- 800 a year, four to a robot, one on each side of each drive wheel.
- The post holds the lower edge of a plastic cover in place.
- Datum: top of the base plate, directly under the cover's screw. X points away from the wheel, Y outward, Z up.
- Cover: an M5 screw comes from outside at Z 70. The cover's back bears on the post at Y 5.
- Base: M5 threads at X 17 and 35, Y 0, reached from above only. The plate ends at X -8, where the wheel's notch begins, and at Y 8.
- Wheel: 200 in diameter, its axis at X -100, Z 70. Its outer face is at Y -10, and it moves 10 up and down.
- Wheels are changed outward, on site, with hand tools.
- Load: a 150 N shove on the cover, which may fall on one post, along Y at Z 70.

The wheel reaches to X 0, so a post under the cover's screw stands in its way out. The post must therefore come off easily, and both foot screws go in from above.

That gives an L: a column 16 wide and 80 high, with a foot 12 high that runs away from the wheel to X 42. It is laser-cut from 10 mm aluminium plate, so the profile needs no milling, and three holes are then drilled. The 10 mm thickness leaves 5 mm to the wheel's face and gives the M5 cover screw a full thread.

The shove bends the column just above the foot: 150 × 58 = 8,700 N mm over 16 × 10²/6 = 267 mm³ is 33 MPa. At the base, 150 × 70 over the 5 mm from screw to edge pulls about 2,100 N, shared by two M5 screws.

The part in CadQuery (millimetres):

```python
"""Skirt post. Stands on the base beside the wheel, and takes a screw of the cover. Its foot is screwed down from above: it comes off for a wheel change."""

import cadquery as cq

skirt_post = (16, 10, 80)
skirt_foot, skirt_foot_screws = (42, 12), (17, 35)
base_z = 25
base_t = 5
wheel_z = 100
CLEAR = {3: 3.4, 4: 4.5, 5: 5.5, 6: 6.6, 8: 9}
base_top = base_z + base_t


def skirt_post_blank():
    (wide, thick, high), (toe, step) = skirt_post, skirt_foot
    outline = [(-wide / 2, 0), (toe, 0), (toe, step), (wide / 2, step), (wide / 2, high), (-wide / 2, high)]
    return (
        cq.Workplane("XZ")
        .polyline(outline)
        .close()
        .extrude(thick / 2, both=True)
        .edges(cq.selectors.NearestToPointSelector((toe, 0, step)))
        .fillet(1)
        .edges(cq.selectors.NearestToPointSelector((wide / 2, 0, step)))
        .fillet(4)
        .faces(">Z")
        .edges("|Y")
        .fillet(3)
    )


post = (
    skirt_post_blank()
    .copyWorkplane(cq.Workplane("XY", origin=(0, 0, skirt_foot[1])))
    .pushPoints([(x, 0) for x in skirt_foot_screws])
    .hole(CLEAR[5])
    .copyWorkplane(cq.Workplane("XZ", origin=(0, -skirt_post[1] / 2, 0)))
    .pushPoints([(0, wheel_z - base_top)])
    .hole(5)
)

result = post
```
